The moving stage of a truck mast needs a track down its middle that stops the cab from rolling sideways.

Two cab rollers run in it, 107.7 mm in diameter and 46 mm wide, one 760 mm above the other. Their axles point to the rear. Measured rearward from the cab's frame, the rollers occupy 13 to 59 mm, and the stage's back wall begins at 77 mm. The rollers' centres travel from 120 to 5,630 mm above the foot of the stage, which is 5,700 mm tall.

With a load held out to one side the rollers push opposite ways with 30 kN each. The back wall supports the track from 0 to 1,130 mm and from 3,150 to 5,530 mm; between these it spans freely. Two 70 mm roller stubs join its back at 70 and 860 mm above the foot. We need 20 a year.

The rollers push left and right, so the track needs two facing flanges joined by a web at the back. That is a channel, open toward the cab.

I take S355 channel of 140 x 65 mm with 16 mm walls. Its inside width of 108 mm gives the rollers 0.3 mm of play. The flanges begin 1 mm ahead of the rollers, so the whole tread is carried, and the web clears them by 2 mm. Its back lies flat on the wall for welding.

Bending is greatest in the free span of 2,020 mm. The rollers' couple of 23 kN m gives end reactions of 11 kN and at most 14 kN m of bending, about 100 MPa in the section, before local bending of the flange under a roller.

The rail is sawn to the stage's full 5,700 mm. It has no holes, so nothing interrupts the track.

The model, in FreeCAD:

```python
"""Inner centre rail.

z rises from its foot. y runs forward from its back, which lies 77 mm behind the cab's frame.
"""

import FreeCAD as App
import Part
from FreeCAD import Vector

CENTRE_RAIL = (140, 65, 16)
INNER_L = 5700


def channel_section(width, flange, wall):
    points = [
        Vector(-width / 2, 0, 0),
        Vector(width / 2, 0, 0),
        Vector(width / 2, flange, 0),
        Vector(width / 2 - wall, flange, 0),
        Vector(width / 2 - wall, wall, 0),
        Vector(wall - width / 2, wall, 0),
        Vector(wall - width / 2, flange, 0),
        Vector(-width / 2, flange, 0),
    ]
    return Part.Face(Part.makePolygon(points + points[:1]))


rail = channel_section(*CENTRE_RAIL).extrude(Vector(0, 0, INNER_L))

result = rail
Part.show(result)
```
